Last gear of a finger machine's drive: it turns the output shaft through 40 degrees, plus 1 degree to a hard stop at each end, to and fro all day in grease.

The pinion has 11 teeth, module 0.6, 25 degrees pressure angle, profile shift +0.6, and its axis is 22.8 mm from the shaft's. The ratio is to be 65:11. Torque at the shaft is at most 14 N m.

Measure along the shaft from the motor plate's face. The gear room is 13.5 mm deep and ends 20.2 mm from the axis, but the housing's flat walls stand only 16 mm from the line between the two axes, on either side of it. On the side away from the pinion, a fixed post comes to 7.5 mm from the axis. The shaft has a square, 7.96 mm across flats with round corners of 9.98 mm, from 2.0 mm to a shoulder at 11.2 mm. One of its flats faces the middle tooth. There must be no play on it.

A 4 mm dowel, 10 mm long, is to stand 13 mm from the axis, in line with the middle tooth, and reach 2.6 mm into a slot 3 mm deep in the plate. Quantity: 500 a year.

The post rules out a full wheel, and 42 degrees of travel doesn't need one. I keep 11 of the 65 teeth: the travel uses 7.6 of them and leaves about 1.7 at each side for the mesh. At the hard stops the last tooth comes to 14.9 mm from the line between the axes, so it clears the housing's wall by 1.1 mm. The profile shift is -0.6, to match the pinion at 22.8 mm.

At 14 N m the teeth carry 14 / 0.0195 = 720 N, so the rim takes nearly the whole room, 12.8 mm wide. Inside 16 mm radius both faces stand back by 2 mm. That saves weight and lets the hub seat on the shaft's shoulder while the rim runs past it. The hub's radius is 7.2 mm, to clear the post.

The bore is 7.94 mm across flats, a light press of 0.02 mm, so there is no play. A hard hub could crack under it. I therefore mill the blank from 16MnCr5 bar, broach and hob it, and case-harden only the rim.

The stop dowel sits in a boss of full width, which holds it over 7 mm.

The model, in CadQuery:

```python
"""Sector. z = 0 is its face toward the motor plate, 0.4 mm from the plate's own face; z runs away from the plate."""

import math
import cadquery as cq

FIT, PRESS, LEAD_IN = 0.04, 0.02, 0.3  # play of squares and running fits; interference of dowels; chamfer of seats
MODULE = 0.6
PRESSURE_ANGLE = 25
BACKLASH = 0.03
PINION_SHIFT = 0.6
SECTOR_TEETH = 65
SECTOR_KEPT = 11
SECTOR_WIDTH = 12.8
SECTOR_HUB = 7.2
SECTOR_RIM, SECTOR_STEP, SECTOR_BLEND, SECTOR_HOLE, SECTOR_HOLES = 16, 2, 0.5, 4.2, [(8.7, 4.6), (8.7, -4.6)]  # inside the rim, both faces stand back by the step
tip = lambda teeth, shift=0: MODULE * (teeth / 2 + 1 + shift)
SHAFT = 10
SHAFT_SQUARE = 8
PIN = 4
F7 = 0.02
STOP_RADIUS = 13
STOP_BOSS = 3.6


def polar(radius, angle):
    return radius * math.cos(math.radians(angle)), radius * math.sin(math.radians(angle))


SECTOR_SQUARE = SHAFT_SQUARE - FIT - PRESS


def sector_bore():
    """A light press on the output shaft's flats and on its round corners; the square carries the torque."""
    corners = cq.Workplane("XY").circle((SHAFT - F7 - PRESS) / 2).extrude(SECTOR_WIDTH)
    return cq.Workplane("XY").rect(SECTOR_SQUARE, SECTOR_SQUARE).extrude(SECTOR_WIDTH).intersect(corners)


def sector_outline():
    """Hub and rim, with involute teeth and a tooth on +x."""
    edge, top = 180 * SECTOR_KEPT / SECTOR_TEETH, tip(SECTOR_TEETH, -PINION_SHIFT)
    root = top - 2.25 * MODULE
    tangent = edge + math.degrees(math.acos(SECTOR_HUB / root))

    radius, pressure = MODULE * SECTOR_TEETH / 2, math.radians(PRESSURE_ANGLE)
    base = radius * math.cos(pressure)
    involute = lambda r: math.tan(a := math.acos(min(base / r, 1))) - a
    half = lambda r: math.degrees((MODULE * (math.pi / 2 - 2 * PINION_SHIFT * math.tan(pressure)) - BACKLASH) / (2 * radius) + involute(radius) - involute(r))
    flank = [root + (top - root) * (k / 5) ** 1.5 for k in range(6)]

    outline = (
        cq.Workplane("XY")
        .moveTo(*polar(SECTOR_HUB, tangent))
        .threePointArc((-SECTOR_HUB, 0), polar(SECTOR_HUB, -tangent))
        .lineTo(*polar(root, -edge))
    )
    gap = -edge  # where the root's arc begins
    for k in range(SECTOR_KEPT):
        a = 360 / SECTOR_TEETH * (k - (SECTOR_KEPT - 1) / 2)
        foot = a - half(root)
        outline = (
            outline.threePointArc(polar(root, (gap + foot) / 2), polar(root, foot))
            .spline([polar(r, a - half(r)) for r in flank[1:]], includeCurrent=True)
            .threePointArc(polar(top, a), polar(top, a + half(top)))
            .spline([polar(r, a + half(r)) for r in flank[-2::-1]], includeCurrent=True)
        )
        gap = a + half(root)
    return outline.threePointArc(polar(root, (gap + edge) / 2), polar(root, edge)).close()


def sector_blank():
    """Only the rim and the stop pin's boss have the full width."""
    boss = cq.Workplane("XY").center(STOP_RADIUS, 0).circle(STOP_BOSS).extrude(SECTOR_STEP)
    recess = (
        cq.Workplane("XY")
        .circle(SECTOR_RIM)
        .extrude(SECTOR_STEP)
        .cut(boss)
        .edges("|Z")
        .fillet(1.6)
        .faces(">Z")
        .edges()
        .fillet(SECTOR_BLEND)
    )
    return (
        sector_outline()
        .extrude(SECTOR_WIDTH)
        .cut(recess)
        .cut(recess.mirror("XY", (0, 0, SECTOR_WIDTH / 2)))
        .faces(">Z")
        .workplane(origin=(0, 0, SECTOR_WIDTH))
        .pushPoints(SECTOR_HOLES)
        .hole(SECTOR_HOLE)
        .pushPoints([(STOP_RADIUS, 0)])
        .cskHole(PIN - PRESS, PIN - PRESS + 2 * LEAD_IN, 90)
    )


result = sector_blank().cut(sector_bore())
```
